- Closes the foot of a small air gripper, steadies its rod and gives its springs something to push on. Datum: the foot; heights run up the axis.
- Housing: 17 mm throat; recess 19 mm wide and 1.5 mm high at the foot; two notches, 3.15 mm wide and 2.8 mm high, at 30° and 150°.
- Fixing: two M2.5 x 6 cap screws, radial, at the same angles, 9 mm up. Their heads seat 10.3 mm from the axis.
- Rod: 3.92 mm shank, whose end stands 5 mm up with the jaws open and level with the foot with them fully closed. An 8.84 mm flat shoulder above it must stop 17 mm up, with up to 130 N.
- Return spring: 7 mm outside, lower end 7.4 mm up.
- Three finger heels at 90°, 210° and 330°: 5.5 mm wide, swinging in to 5.4 mm from the axis.
- Their springs: 3.5 mm outside, 4 mm up, inner ends 3.4 mm from the axis. They tilt slightly as the heels swing.
- 1,000 a year.

The rod, four springs and three heels all meet here, so one plug serves them all. It is turned from 6061-T6 to 16.9 mm, slotted, tapped and hard anodised for the sliding shank.

A 4 mm reamed hole, 7.4 mm long, guides the rod. Between the chamfers it holds 6.8 mm of the shank with the jaws fully closed, but only 1.8 mm with them open; the rod's upper end runs in the throat as well. Above it a 7.4 mm well takes the return spring. The rod's shoulder lands on the rim round the well: with its chamfer the mouth is 8 mm wide, which leaves 11 mm² and 130 / 11 = 12 MPa.

Three slots, 6.4 mm wide, reach in to 4.6 mm from the axis, 0.8 mm clear of the heels. In their floors are 1.2 mm deep spring seats, countersunk so that a tilting coil is not pinched.

The screws get about 4 mm of thread and end short of the well. A lug under each screw fits its notch. The lugs are 120 degrees apart, so both meet their notches one way only, with the guide's slots facing the fingers.

CAD program (FreeCAD, mm):

```python
"""Rod guide. Closes the body from below: it guides and stops the rod, and seats all four springs."""

import FreeCAD as App
import Part
from FreeCAD import Vector
from math import asin, atan2, cos, degrees, hypot, radians, sin, tan

FINGER_WAYS = (90, 210, 330)        # rear, front left, front right
SCREW_WAYS = (30, 150)              # the two plain rear faces
PIVOT_R, PIVOT_Z = 10.8, -30
LEAN = 4                            # of the open legs, outward
STROKE = 5
LEAD_IN = 0.3
BODY_L = 42
FLANGE_T = 1.5
SCREW_D = 2.5
SCREW_Z = -33
TAIL_IN = -2.6
NOSE = (-2.2, 9.3)                                  # the roller's centre: pressure angle 47 degrees open, 28 closed
SEAT_D, SEAT_AT, SEAT_DEPTH = 4, -8, 2.5            # pocket for the finger spring
CONE_ANGLE = 30
GUIDE_D, GUIDE_L, FLANGE_D, GUIDE_HOLE_D = 16.9, 17, 18.8, 4
WELL_D, WELL_DEPTH = 7.4, 9.6
GUIDE_SLOT_W, GUIDE_SLOT_R, GUIDE_SEAT_R = 6.4, 4.6, 3.4
SEAT_SINK_D, SEAT_SINK_ANGLE = 5, 120                       # the spring seats lie level with the fingers' pockets at mid swing
LUG_W, LUG_D, LUG_RELIEF_D, LUG_RELIEF_R = 3, 21, 2, 9.2


def opened(x, z, swing=0):
    """Radius and height of a point of the finger, open or swung in by so many degrees."""
    lean = radians(LEAN - swing)
    return PIVOT_R + x * cos(lean) - z * sin(lean), PIVOT_Z + x * sin(lean) + z * cos(lean)


NOSE_ARM = hypot(*NOSE)
NOSE_ANGLE = atan2(-NOSE[0], NOSE[1]) + radians(LEAN + CONE_ANGLE)
SWING = degrees(NOSE_ANGLE - asin(sin(NOSE_ANGLE) - STROKE * sin(radians(CONE_ANGLE)) / NOSE_ARM))
SEAT_Z = opened(TAIL_IN + SEAT_DEPTH, SEAT_AT, SWING / 2)[1]

UP = Vector(0, 0, 1)
DOWN = Vector(0, 0, -1)


def radial(way, r, z):
    """The point at that angle, r from the axis and z up."""
    return Vector(r * cos(radians(way)), r * sin(radians(way)), z)


def turned(shape, way):
    """The shape turned about the axis to that angle."""
    return shape.rotated(Vector(0, 0, 0), UP, way)


def countersunk(point, direction, radius, sink_radius, depth, angle):
    """Cutter for a countersunk hole; the cone runs to its tip."""
    hole = Part.makeCylinder(radius, depth, point, direction)
    sink = Part.makeCone(sink_radius, 0, sink_radius / tan(radians(angle / 2)), point, direction)
    return hole.fuse(sink)


# Flange and lugs, with the cutter's relief at their roots
lug = Part.makeBox(LUG_W, LUG_W, FLANGE_T, Vector(LUG_RELIEF_R - LUG_W / 2, -LUG_W / 2, 0))
flange = Part.makeCylinder(FLANGE_D / 2, FLANGE_T)
flange = flange.multiFuse([turned(lug, way) for way in SCREW_WAYS]).removeSplitter()
for way in SCREW_WAYS:
    for side in (-1, 1):
        centre = Vector(LUG_RELIEF_R, side * (LUG_W + LUG_RELIEF_D) / 2, -1)
        relief = Part.makeCylinder(LUG_RELIEF_D / 2, FLANGE_T + 2, centre)
        flange = flange.cut(turned(relief, way))
flange = flange.common(Part.makeCylinder(LUG_D / 2, FLANGE_T + 2, Vector(0, 0, -1)))

guide = Part.makeCylinder(GUIDE_D / 2, GUIDE_L)
guide = guide.makeChamfer(LEAD_IN, [e for e in guide.Edges if e.CenterOfMass.z > GUIDE_L - 0.01])
guide = guide.fuse(flange).removeSplitter()

guide = guide.cut(countersunk(Vector(0, 0, GUIDE_L), DOWN,
                              WELL_D / 2, WELL_D / 2 + LEAD_IN, WELL_DEPTH, 90))
guide = guide.cut(countersunk(Vector(0, 0, GUIDE_L - WELL_DEPTH), DOWN,
                              GUIDE_HOLE_D / 2, GUIDE_HOLE_D / 2 + LEAD_IN, GUIDE_L, 90))

slot = Part.makeBox(FLANGE_D, GUIDE_SLOT_W, GUIDE_L + 2, Vector(GUIDE_SLOT_R, -GUIDE_SLOT_W / 2, -1))
for way in FINGER_WAYS:
    guide = guide.cut(turned(slot, way))
for way in FINGER_WAYS:
    guide = guide.cut(countersunk(radial(way, GUIDE_SLOT_R, BODY_L + SEAT_Z), radial(way, -1, 0),
                                  SEAT_D / 2, SEAT_SINK_D / 2, GUIDE_SLOT_R - GUIDE_SEAT_R, SEAT_SINK_ANGLE))
for way in SCREW_WAYS:
    guide = guide.cut(Part.makeCylinder(SCREW_D / 2, GUIDE_D, Vector(0, 0, BODY_L + SCREW_Z), radial(way, 1, 0)))

result = guide.removeSplitter()
Part.show(result)
```
